Each end of a linear actuator swings on a 10 mm steel pin, outdoors and without regular greasing, and needs a bearing surface in both cheeks of its steel eye: 200,000 pieces a year. The eye is a 20 mm round bar with a 6.1 mm slot through its middle for the customer's tongue, and a 12.3 mm cross hole; in each cheek that hole has a groove 12.9 mm across, from 4.4 to 5.9 mm off the bar's axis. The pin carries 900 N, shared by two cheeks, and the bearing must not work its way out.

With 450 N on each cheek, plastic is strong enough. The shank supports the pin over 6.8 mm, so the pressure is 450 / (10 x 6.8) = 6.6 MPa. PA6 runs on steel without grease and moulds cheaply.

The bore is 10.2 mm, for a free fit on the pin. The shank is 12.38 mm across and presses into the 12.3 mm hole. Since plastic relaxes, a barb 12.7 mm across also snaps into the groove and holds the bush when the press fit has eased.

From the outside of the bar, the shank ends 3.2 mm off the axis, 0.15 mm short of the slot, so it can't rub on the tongue. A 15 mm flange, 2.3 mm thick, stops it outside and keeps neighbouring metal off the eye.

The mould parts under the flange, and two jaws form the barb.

The model, in build123d:

```python
"""Eye bush. Z runs outward along the pin; z = 0 is the underside of the flange, on the outside of the bar, 10 mm off the bar's axis."""

from build123d import *

ROD_D = 20
EYE_HOLE = 12.3
BUSH_BORE, BUSH_FLANGE_D, BUSH_FLANGE_T, BUSH_L, BUSH_GRIP = 10.2, 15, 2.3, 6.8, 0.08
BARB_D = 12.7
BARB_GROOVE_X = 4.4
BARB_GROOVE_W = 1.5


def profile(*points):
    """The half section (radius, z) of a round piece."""
    with BuildSketch(Plane.XZ) as half:
        Polygon(*points, align=None)
    return half.sketch


bore, seat, flange = BUSH_BORE / 2, (EYE_HOLE + BUSH_GRIP) / 2, BUSH_FLANGE_D / 2
catch = BARB_GROOVE_X + BARB_GROOVE_W - ROD_D / 2 - 0.25
with BuildPart() as bush:
    revolve(profile((bore, -BUSH_L), (seat - 0.25, -BUSH_L), (seat, 0.6 - BUSH_L), (seat, catch - 1.1), (BARB_D / 2, catch - 0.3), (BARB_D / 2, catch),
                    (seat, catch), (seat, 0), (flange, 0), (flange, BUSH_FLANGE_T), (bore + 0.08, BUSH_FLANGE_T)), Axis.Z)
    fillet(bush.edges().group_by(Axis.Z)[-1], 0.6)

result = bush.part
```
